In a packing machine, two rockers make both sealing jaws move together. Four identical links, two on each rocker, connect them to the jaws' slides.

- Pin centres: 124 mm apart.
- The pins are 7.95 mm across. Each leaves 6.2 mm of height between its collar and the clip above. They run in bought dry bushes, 8 mm in bore, 10 mm outside and 6 mm wide.
- Motion: the rocker's pin turns up to 80° in the link, and back, up to ten times a minute.
- Load with the jaws on their stops: 1160 N / 2 + 63 N from a return spring = 643 N. It is a pull in two of the links and a push in the other two.
- The rocker's pivot stands 27.6 mm beside the link's centre line, with a clip 18.5 mm across at the link's level.
- Inside a cabinet, near greased parts.
- Yearly need: 2000.

Pull and push both go straight from pin to pin, so a flat bar with two eyes is all it takes. It is laser-cut from 6 mm mild steel. That equals the bushes' width and leaves 0.2 mm of play under the clips.

The bar is 20 mm wide with round ends, 144 mm long in all. Round each 10 mm bush seat this leaves 5 mm of steel, and the pivot's clip is still 8 mm away. The eye is the weakest place: 643 N on 2 × 5 × 6 = 60 mm² gives 11 N/mm².

Two links are pushed, so I check buckling over the flat side: π² × 210 000 × 360 / 124² = 49 kN, far above the load.

The distance between the eyes decides whether the jaws meet squarely. Both seats are therefore reamed in one jig after cutting, and the bushes are pressed in. Zinc plating protects the bar, with the seats masked so that they keep their size.

The part in build123d (millimetres):

```python
"""Link."""

from build123d import *

UP = (0, 0, 1)
RIGHT = (1, 0, 0)
BACK = (0, 1, 0)
SIDES = (-1, 1)
LEAD_IN = 0.5
LINK_L = 124
LINK_T = 6


def at(x, y, z, way=UP, x_dir=None):
    """A place whose z axis points along way."""
    return Plane((x, y, z), x_dir=x_dir or (BACK if way[0] else RIGHT), z_dir=way).location


HANGING = (Align.CENTER, Align.CENTER, Align.MAX)
CUT = Mode.SUBTRACT


def drill(places, d, depth):
    with Locations(*places):
        Cylinder(d / 2, depth, align=HANGING, mode=CUT)


def lead_in(places, d, lead=LEAD_IN):
    with Locations(*places):
        Cone(d / 2, d / 2 + lead, lead, align=HANGING, mode=CUT)


def seat(places, d, depth):
    """Holes with a chamfered mouth."""
    drill(places, d, depth)
    lead_in(places, d)


with BuildPart() as part:
    with BuildSketch():
        SlotCenterToCenter(LINK_L, 20, rotation=90)
    extrude(amount=LINK_T)
    seat([at(0, s * LINK_L / 2, LINK_T) for s in SIDES], 10, LINK_T)

result = part.part
```
